We need the lower jaw and second handle of adjustable pipe pliers, as one half that turns with a rivet and shifts along the other half's slot. Measure from the pivot: x along the handles, z from the other half's back. The slot has six steps, 9.5 mm apart; places are for the fourth, counting the narrowest as the first, unless said.

- Rivet: 8.3 mm shoulder at z 4.8, 6.3 mm tail swelled into this half, 10 mm head at z 12.2.
- Slot line: −18° to x. Beside it the shank's face is at z 4.7; ribs start 6.3 mm off the line and reach z 7.4.
- Grooves about the pivot, on the jaw side: flank radius 18 mm, undercut 5°; floor out to 22 mm.
- Stop ledge: 20.5 mm along, −6.5 mm across, rising 2°.
- Upper jaw, closed in the narrowest step: tip (−46, −46), tooth line 63°, z 1.4 to 13.6.
- Own grip: 1.2 mm of TPE, moulded over the handle from x 62.5.
- Other grip's near side: y −18 to −31.

The hand squeezes with 500 N at 190 mm; the tongue carries 3.2 kN, the stop 4.7 kN. Wet sites. 100,000 a year.

The half is drop-forged in 42CrMo4, because it goes from a 4.2 mm cheek over the ribs to a 12.2 mm jaw. The joint is then milled, the teeth are broached and the piece is hardened to 50 HRC, then phosphated and oiled against rust on wet sites.

An 11.2 mm hub reaches down beside the ribs to z 4.8, backs the rivet's shoulder and gives its tail a 7.4 mm long hole. The last 2.5 mm of the hole widen at 8° a side, so the swelled tail locks. A seat at z 7.5 slides on the ribs with 0.1 mm of play.

The tongue is an arc about the pivot, 4.2 mm wide, reaching 2 mm into the groove. It leans 5° to match the undercut, and its round ends help it find the groove. The stop lug is crowned to 100 mm, since it meets the ledge at slightly different angles.

At the handle's neck, 14 × 7 mm, the squeeze gives 500 × 127.5 / 229 = 280 MPa.

The part in CadQuery (millimetres):

```python
"""Tongue half."""

from math import atan2, cos, degrees, hypot, radians, sin, sqrt, tan
import cadquery as cq

DRAFT, PAD_DRAFT = 5, 15
EDGE = 1  # radius of the forged edges
STOCK = 1.2  # on the faces that are milled
JOINT = 12.2  # over both halves; the jaws are as thick
PAD_RISE = 1.4  # the jaws stand this far above the joint
JAW_TOP = JOINT + PAD_RISE
PANEL_RISE = 0.6
WEB = 4.7  # thickness of the groove half's shank
RIB_TOP = 7.4
PLAY = 0.1  # at the seat and hub, at the tongue's flank and under the rivet's head
SEAT = RIB_TOP + PLAY  # face of the tongue half that slides on the ribs
SEAT_RADIUS, SEAT_FLAT = 13.5, 12
HUB = WEB + PLAY  # face of the hub that backs the rivet and slides on both sides of the slot
HUB_D = 11.2
CHEEK = 8  # forged inner face of the tongue half
NECK = 7  # thickness of both handles at the grips' collars
TONGUE_PARTING = 9.2
SLOT_ANGLE = -18  # to the handles
STEPS, PITCH = 6, 9.5
SET_STEP = 3  # counted from 0, the narrowest
PIVOTS = [(step - SET_STEP) * PITCH for step in range(STEPS)]
GROOVE_IN = 18
UNDERCUT = 5  # of the loaded flanks
ROOT_RADIUS = 0.5
LEAN = tan(radians(UNDERCUT))
TONGUE_WIDTH = 4.2
TONGUE_ROOT = GROOVE_IN + PLAY + (CHEEK - RIB_TOP) * LEAN
TONGUE_RADIUS = TONGUE_ROOT + TONGUE_WIDTH / 2
TONGUE_MIDDLE, TONGUE_ARC = 205, 34  # degrees from the slot; it stays on a rib's thick end over a whole step
TONGUE_TIP = 5.4  # height of the tongue's and the lug's milled tips
CUTTER_ROOM = 3  # round the tongue and along the lug
STOP_ALONG, STOP_ACROSS = 20.5, -6.5  # where the lug and the ledge touch in the set step
LEDGE_SLOPE = 2
LUG_CROWN = 100
SHUT = -0.2  # opening of the handles in degrees, on the stop in the set step
PARALLEL = 6  # opening in degrees at which the jaws' flats are parallel
JAW_ANGLE = 63
JAW_TIP = (-73, -37)
TIP_GAP = 0.2  # in the narrowest step, with the handles at 0
FALL = tan(radians(PARALLEL / 2))  # each flat falls away from its tip, so that the tips close first
LOWER_CREST = [(-3, 0, 0), (1, 0, 7), (9.5, 8.5 * FALL, 4), (19, 5, 5), (31.5, 0.5, 0), (40, 0.5, 0)]
TOOTH_ROOT = 0.35  # root radius as a share of the pitch
HOLE_D = 6.3
HOLE_CHAMFER = 0.2
TAPER_DEPTH, TAPER_ANGLE = 2.5, 8
TAPER_D = HOLE_D + 2 * TAPER_DEPTH * tan(radians(TAPER_ANGLE))
HOLE = [(HOLE_D / 2 + HOLE_CHAMFER, HUB), (HOLE_D / 2, HUB + HOLE_CHAMFER), (HOLE_D / 2, JOINT - TAPER_DEPTH), (TAPER_D / 2, JOINT)]
HANDLE_INSET, HANDLE_LEAN = 0.1, 7
TONGUE_COLLAR = 62.5
TONGUE_HANDLE = [(TONGUE_COLLAR, 5, 14, NECK), (70, 4.5, 14, 8.5), (78, 3.5, 13.5, 10), (88, 2.5, 13, 11.5), (99, 1.5, 12.5, 12), (112, 0.5, 12, 12),
                 (133, -1, 11.5, 12), (154, -2, 11, 12), (180, -3, 10, 12), (197, -4, 9.5, 12), (212, -5.5, 9, 12), (226, -7, 8.5, 12)]
STEEL_END = [(4.5, 0.85), (7.5, 0.55), (9.5, 0.2)]  # past the last row: (distance, scale of its section)
END_DROOP = -0.03


def on_slot(along, across, radius=0):
    """A corner given along and across the slot."""
    a = radians(SLOT_ANGLE)
    return along * cos(a) - across * sin(a), along * sin(a) + across * cos(a), radius


# Outlines run counterclockwise: (x, y, radius), but (x, z, radius) for the side view
TONGUE_OUTLINE = [(72, 0, 0), (72, 9, 0), (TONGUE_COLLAR, 12.3, 20), (-17, 21, 15), (-25.5, 5.5, 25), (-25, -10.5, 1.5), (-29.5, -11.5, 3), (-33, -17.5, 5), (-34.5, -30, 3),
                  (-43, -36, 5), (-47.5, -44.5, 2.5), (-42, -47, 2.5), (-23.5, -35.5, 65), (-8.5, -13, 9), (22, -14, 3), (49, -4, 60), (65, -2.2, 15)]
TONGUE_SIDE = [(-60, CHEEK, 0), (32, CHEEK, 40), (TONGUE_COLLAR, JOINT - NECK - 2 * HANDLE_INSET, 40), (75, JOINT - NECK, 0),  # the arm thickens as it narrows
               (75, JOINT - 1, 0), (TONGUE_COLLAR + 1.5, JOINT, 20), (-60, JOINT, 0)]
LOWER_PAD = [(-55, -55, 0), (-17.5, -55, 0), (-17.5, -17, 4), (-35, -8, 0), (-55, -8, 0)]
PANEL = [(12, 1, 3), (47.5, -2, 3), (51.5, 11, 3), (16.5, 14, 3)]
LUG = [on_slot(15, -8.3, 2), on_slot(25, -6.8, 2), on_slot(25, 1, 2), on_slot(15, 1, 2)]


def with_neighbours(corners):
    """Each corner between the one before and the one after."""
    return zip(corners[-1:] + corners[:-1], corners, corners[1:] + corners[:1])


def corner_arcs(corners, level=0):
    """Start, middle, end and centre of the arc at each corner."""
    arcs = []
    for (x0, y0, _), (x, y, radius), (x1, y1, _) in with_neighbours(corners):
        corner = cq.Vector(x, y, level)
        back = (cq.Vector(x0, y0, level) - corner).normalized()
        ahead = (cq.Vector(x1, y1, level) - corner).normalized()
        half = back.getAngle(ahead) / 2
        inward = (back + ahead).normalized()
        reach = radius / tan(half)
        depth = radius / sin(half)
        arcs.append((corner + back * reach, corner + inward * (depth - radius), corner + ahead * reach, corner + inward * depth))
    return arcs


def rounded(corners, plane="XY", origin=(0, 0, 0)):
    """A polygon with a radius at each corner."""
    sketch = cq.Workplane(plane, origin=origin)
    for i, (start, middle, end, _) in enumerate(corner_arcs(corners)):
        sketch = sketch.lineTo(start.x, start.y) if i else sketch.moveTo(start.x, start.y)
        if corners[i][2]:
            sketch = sketch.threePointArc(middle, end)
    return sketch.close()


def inset(corners, distance):
    """The corners after all sides and arcs have moved in."""
    moved = []
    for (x0, y0, _), (x, y, radius), (x1, y1, _) in with_neighbours(corners):
        before = cq.Vector(x - x0, y - y0).normalized()
        after = cq.Vector(x1 - x, y1 - y).normalized()
        shift = distance / (1 + before.dot(after))
        if radius:
            radius += -distance if before.cross(after).z > 0 else distance
        moved.append((x - shift * (before.y + after.y), y + shift * (before.x + after.x), radius))
    return moved


def drafted(corners, start, end, angle=DRAFT):
    """A rounded polygon drawn out from one level to another, narrowing by the angle."""
    far = inset(corners, abs(end - start) * tan(radians(angle)))
    (low, base), (high, top) = sorted([(start, corners), (end, far)])
    faces = [cq.Face.makeFromWires(rounded(plan, origin=(0, 0, level)).val()) for level, plan in ((low, base), (high, top))]
    lower, upper = corner_arcs(base, low), corner_arcs(top, high)
    for i in range(len(corners)):
        # Flat side up to this corner
        side = [lower[i - 1][2], lower[i][0], upper[i][0], upper[i - 1][2]]
        faces.append(cq.Face.makeFromWires(cq.Wire.makePolygon(side, close=True)))
        # Conical corner
        if corners[i][2]:
            first, middle, last, centre = lower[i]
            sweep = degrees((first - centre).getAngle(last - centre))
            turn = degrees(atan2(middle.y - centre.y, middle.x - centre.x)) - sweep / 2
            cone = cq.Solid.makeCone(base[i][2], top[i][2], high - low, centre, cq.Vector(0, 0, 1), sweep)
            cone = cone.rotate(centre, centre + cq.Vector(0, 0, 1), turn)
            faces.append(cq.Workplane(obj=cone).faces("%CONE").val())
    return cq.Workplane(obj=cq.Solid.makeSolid(cq.Shell.makeShell(faces)))


def head(outline, side, parting, pad, *pad_levels):
    """A side view with the jaw's pad on it, trimmed to the drafted outline, its edges rounded."""
    core = drafted(outline, parting, -STOCK).union(drafted(outline, parting, JAW_TOP + STOCK))
    body = rounded(side, "XZ", (0, 60, 0)).extrude(120)
    for level in pad_levels:
        body = body.union(drafted(pad, level, parting, -PAD_DRAFT))
    body = body.intersect(core)
    walls = body.faces().filter(lambda face: abs(abs(face.normalAt().z) - sin(radians(DRAFT))) < 0.001).edges().vals()
    flats = body.faces().filter(lambda face: abs(face.normalAt().z) > 0.5).edges().vals()
    rim = [edge for edge in flats if any(edge.isSame(wall) for wall in walls)]
    return body.newObject(rim).fillet(EDGE)


def round_boss(radius, level):
    """A drafted round boss about the pivot, from the parting down to a level."""
    height = TONGUE_PARTING - level
    return cq.Workplane(obj=cq.Solid.makeCone(radius - height * tan(radians(DRAFT)), radius, height, cq.Vector(0, 0, level)))


def seat_boss():
    """The seat's boss with its flat."""
    level = SEAT - STOCK
    flat = -SEAT_FLAT + (TONGUE_PARTING - level) * tan(radians(DRAFT))
    room = (
        cq.Workplane("YZ", origin=(-20, 0, 0))
        .polyline([(-SEAT_FLAT, TONGUE_PARTING), (flat, level), (20, level), (20, TONGUE_PARTING)])
        .close()
        .extrude(40)
    )
    return round_boss(SEAT_RADIUS, level).intersect(room)


def tongue_boss():
    """The forged tongue: a drafted arc about the pivot with round ends."""
    level = TONGUE_TIP - STOCK
    height = TONGUE_PARTING - level
    wide = TONGUE_WIDTH / 2 + STOCK
    narrow = wide - height * tan(radians(DRAFT))
    bar = (
        cq.Workplane("XZ")
        .polyline([(TONGUE_RADIUS - narrow, level), (TONGUE_RADIUS + narrow, level),
                   (TONGUE_RADIUS + wide, TONGUE_PARTING), (TONGUE_RADIUS - wide, TONGUE_PARTING)])
        .close()
        .revolve(TONGUE_ARC, (0, 0, 0), (0, 1, 0))
    )
    end = cq.Workplane(obj=cq.Solid.makeCone(narrow, wide, height, cq.Vector(TONGUE_RADIUS, 0, level), cq.Vector(0, 0, 1), 180))
    return (
        bar.union(end.rotate((0, 0, 0), (0, 0, 1), TONGUE_ARC))
        .union(end.rotate((TONGUE_RADIUS, 0, 0), (TONGUE_RADIUS, 0, 1), 180))
        .rotate((0, 0, 0), (0, 0, 1), SLOT_ANGLE + TONGUE_MIDDLE - TONGUE_ARC / 2)
    )


def tongue_plan(level=0, stock=0):
    """The tongue: an arc about the pivot with round ends, its middle on the x axis."""
    half = TONGUE_WIDTH / 2 + stock
    inner, outer = TONGUE_RADIUS - half, TONGUE_RADIUS + half
    c, s = cos(radians(TONGUE_ARC / 2)), sin(radians(TONGUE_ARC / 2))
    tip_x, tip_y = TONGUE_RADIUS * c - half * s, TONGUE_RADIUS * s + half * c
    return (
        cq.Workplane(origin=(0, 0, level))
        .moveTo(outer * c, -outer * s)
        .threePointArc((outer, 0), (outer * c, outer * s))
        .threePointArc((tip_x, tip_y), (inner * c, inner * s))
        .threePointArc((inner, 0), (inner * c, -inner * s))
        .threePointArc((tip_x, -tip_y), (outer * c, -outer * s))
        .close()
    )


def handle_section(width, thickness):
    """A rounded bar that leans in from its widest line."""
    w, t, corner = width / 2, thickness / 2, thickness / 5
    flat = w - t * tan(radians(HANDLE_LEAN))
    return [(w, 0, 2 * t), (flat, t, corner), (-flat, t, corner), (-w, 0, 2 * t), (-flat, -t, corner), (flat, -t, corner)]


def handle(rows, end):
    """A loft through the rows, and its rounded end."""
    # The handle is flat on its half's outer side
    bar = [rounded(handle_section(width, thickness), "YZ", (x, y, JOINT - HANDLE_INSET - thickness / 2)).val()
           for x, y, width, thickness in rows]
    x, y, width, thickness = rows[-1]
    tip = [rounded(handle_section(width * size, thickness * size), "YZ", (x + beyond, y + beyond * END_DROOP, JOINT / 2)).val()
           for beyond, size in [(0, 1), *end]]
    return cq.Workplane(obj=cq.Solid.makeLoft(bar)).union(cq.Workplane(obj=cq.Solid.makeLoft(tip)))


def tooth_line(crest):
    """Corners of the lower jaw's 90 degree teeth."""
    corners = []
    for (u0, v0, teeth), (u1, v1, _) in zip(crest, crest[1:]):
        corners.append((u0, v0, 0))
        for tooth in range(teeth):
            du, dv = (u1 - u0) / teeth, (v1 - v0) / teeth
            u, v = u0 + (tooth + 0.5) * du, v0 + (tooth + 0.5) * dv
            corners.append((u - dv / 2, v + du / 2, TOOTH_ROOT * hypot(du, dv)))
            if tooth < teeth - 1:
                corners.append((u + du / 2, v + dv / 2, 0))
    corners += [(*crest[-1][:2], 0), (crest[-1][0], -3, 0), (crest[0][0], -8, 0)]
    return [(u, -v, radius) for u, v, radius in corners]


def lower_teeth():
    """What the broach takes from the lower jaw."""
    return (
        rounded(tooth_line(LOWER_CREST))
        .extrude(JAW_TOP)
        .rotate((0, 0, 0), (0, 0, 1), JAW_ANGLE)
        .translate((*JAW_TIP, 0))
        .translate(on_slot(TIP_GAP - PIVOTS[0], 0))
    )


def tongue_forging():
    """Seat, hub, tongue and lug are forged with stock to mill."""
    panel = drafted(PANEL, TONGUE_PARTING, JOINT + PANEL_RISE).faces(">Z").edges().fillet(EDGE)
    return (
        head(TONGUE_OUTLINE, TONGUE_SIDE, TONGUE_PARTING, LOWER_PAD, PAD_RISE, JAW_TOP)
        .union(panel)
        .union(seat_boss())
        .union(round_boss(HUB_D / 2 + 1.5 * STOCK, HUB - STOCK))
        .union(tongue_boss())
        .union(drafted(LUG, TONGUE_PARTING, TONGUE_TIP - STOCK))
        .union(handle(TONGUE_HANDLE, STEEL_END))
    )


def make_tongue_half():
    half = tongue_forging()

    # Seat, hub, and the hole with its lead-in and locking taper
    bore = (
        cq.Workplane("XZ")
        .polyline([(0, 0), (SEAT_RADIUS, 0), (SEAT_RADIUS, SEAT), (HUB_D / 2, SEAT), (HUB_D / 2, HUB), *HOLE, (0, JOINT)])
        .close()
        .revolve(360, (0, 0, 0), (0, 1, 0))
    )
    half = half.cut(bore)

    # Tips of the tongue and the lug
    tongue_tip = tongue_plan(stock=STOCK).extrude(TONGUE_TIP).rotate((0, 0, 0), (0, 0, 1), SLOT_ANGLE + TONGUE_MIDDLE)
    half = half.cut(tongue_tip).cut(rounded(LUG).extrude(TONGUE_TIP))

    # Sides of the tongue
    sides = (
        tongue_plan(CHEEK, CUTTER_ROOM)
        .extrude(WEB - CHEEK)
        .cut(tongue_plan(CHEEK).extrude(WEB - CHEEK))
        .faces(">Z")
        .edges()
        .fillet(ROOT_RADIUS)
        .rotate((TONGUE_ROOT, 0, CHEEK), (TONGUE_ROOT, 1, CHEEK), UNDERCUT)
        .rotate((0, 0, 0), (0, 0, 1), SLOT_ANGLE + TONGUE_MIDDLE)
    )
    half = half.cut(sides)

    # Crowned stop face of the lug
    crown = LUG_CROWN - sqrt(LUG_CROWN**2 - 6**2)
    stop = (
        cq.Workplane(origin=(0, 0, CHEEK))
        .moveTo(-6, -CUTTER_ROOM)
        .lineTo(6, -CUTTER_ROOM)
        .lineTo(6, crown)
        .threePointArc((0, 0), (-6, crown))
        .close()
        .extrude(WEB - CHEEK)
        .faces(">Z")
        .edges()
        .fillet(ROOT_RADIUS)
        .rotate((0, 0, 0), (0, 0, 1), SLOT_ANGLE + LEDGE_SLOPE)
        .translate(on_slot(STOP_ALONG, STOP_ACROSS))
        .rotate((0, 0, 0), (0, 0, 1), -SHUT)
    )
    half = half.cut(stop)

    return half.cut(lower_teeth())


result = make_tongue_half()
```
